- Hollow journal that carries one side of a robot's wrist and lets its cables through.
- Datum: the side face of the wrist body, and the joint's axis.
- Wrist body: bore 35 in a wall 8 thick, six M3 threads on a 42 circle, the first at 0 degrees.
- Ball bearing 50 × 65 × 7, from 5 to 12 outside the datum, pressed on; its outer ring floats.
- The fixed fork begins 2 outside the datum, with a bore of 60.
- A cable drum sits on the outer end, 14 from the datum. It centres on 54, needs two M3 threads at radius 17.5 (90 and 270 degrees), and wants no screw head above that face. An M3 earth point goes at 30 degrees.
- Flat cables, 16 wide in all, pass through.
- Radial load about 600 N with acceleration; the wrist turns 240 degrees.
- One per robot, 400 robots yearly.

The bearing needs a true, hard-wearing seat, and the cables need the middle. I turn the trunnion from C45 and grind the 50.01 journal, a light press in the bearing. The load of 600 N is small for this section.

A spigot of 34.96, 4 long, centres it in the wrist. The journal is 12 long and ends at a collar, 54 across and 2 thick, which is the shoulder for the bearing's inner ring and the centring edge for the drum. The 29 bore passes the cables, with its edges rounded.

Six M3 screws run through the full length into the wrist. Their heads sink 3.3, so the drum lies flat over them. In a plain corner between journal and collar the grinding wheel would leave a radius that can hold the bearing off its shoulder, so the journal has a groove beside the collar, 1 wide and 0.2 deep. The bearing still sits on 6 of its 7 mm, where 600 N over 50 × 6 is 2 MPa. The wall between counterbore and journal is 0.9 mm, and 0.7 mm at the groove, over the last 1.3 mm before the collar; I accept it, as the collar backs it. The drum and earth threads lie between the screws. The part is blackened after grinding.

The model, in CadQuery:

```python
"""Trunnion. Hollow journal on the cable side of the wrist, with its screws sunk under the drum."""

import math
import cadquery as cq

LEAD_IN = 0.5
FIT = 0.04
PITCH = {2: 0.4, 3: 0.5, 4: 0.7, 5: 0.8, 6: 1, 32: 1.5}
CLEARANCE = {2: 2.4, 3: 3.4, 4: 4.5, 5: 5.5, 6: 6.6}
COUNTERBORE = {3: 6.2, 4: 8, 5: 10, 6: 11}
WRIST = (72, 66)
CABLE_FLOOR = -45
WRIST_BEARING, TRUNNION_SPIGOT, TRUNNION_BORE, TRUNNION_CIRCLE, TRUNNION_COLLAR = (50, 65, 7), 35, 29, (6, 42, 3), (54, 2)
DRUM_CIRCLE, DRUM_SCREWS, TRUNNION_EARTH = 35, (90, 270), 30  # the screws and the earth stud inside the drum; the last two in degrees
TRUNNION_RELIEF = (1, 0.2)  # width and depth of the groove beside the collar, where the grinding wheel runs out


def polar(r, angle):
    return r * math.cos(math.radians(angle)), r * math.sin(math.radians(angle))


WRIST_SIDE = WRIST[1] / 2
TRUNNION_LENGTH, TRUNNION_JOURNAL = -CABLE_FLOOR - WRIST_SIDE, WRIST_BEARING[0] + 0.01  # k5
TRUNNION_TOP = TRUNNION_LENGTH + TRUNNION_COLLAR[1]

bore = TRUNNION_BORE / 2
spigot = TRUNNION_SPIGOT / 2 - FIT / 2
journal = TRUNNION_JOURNAL / 2
collar = TRUNNION_COLLAR[0] / 2
TRUNNION_PROFILE = [
    (bore, -4),
    (spigot - LEAD_IN, -4),
    (spigot, -4 + LEAD_IN),
    (spigot, 0),
    (journal - LEAD_IN, 0),
    (journal, LEAD_IN),
    (journal, TRUNNION_LENGTH - TRUNNION_RELIEF[0]),
    (journal - TRUNNION_RELIEF[1], TRUNNION_LENGTH - TRUNNION_RELIEF[0]),
    (journal - TRUNNION_RELIEF[1], TRUNNION_LENGTH),
    (collar, TRUNNION_LENGTH),
    (collar, TRUNNION_TOP - LEAD_IN),
    (collar - LEAD_IN, TRUNNION_TOP),
    (bore, TRUNNION_TOP),
]

trunnion = (
    cq.Workplane("XZ")
    .polyline(TRUNNION_PROFILE)
    .close()
    .revolve(360, (0, 0), (0, 1))
)

# rounded mouths of the bore
trunnion = trunnion.faces("<Z").edges(cq.selectors.RadiusNthSelector(0)).fillet(1.2)
trunnion = trunnion.faces(">Z").edges(cq.selectors.RadiusNthSelector(0)).fillet(1)

# screws into the wrist
count, circle, m = TRUNNION_CIRCLE
trunnion = (
    trunnion.faces(">Z")
    .workplane(origin=(0, 0, 0))
    .polarArray(circle / 2, 0, 360, count)
    .cboreHole(CLEARANCE[m], COUNTERBORE[m], 3.3)
)

# M3 threads for the drum and the earth stud, 6 deep, with the tapping drill running on below
result = (
    trunnion.faces(">Z")
    .workplane(origin=(0, 0, 0))
    .pushPoints([polar(DRUM_CIRCLE / 2, angle) for angle in (*DRUM_SCREWS, TRUNNION_EARTH)])
    .cboreHole(3 - PITCH[3], 3, 6, depth=6 + 3 * PITCH[3])
)
```
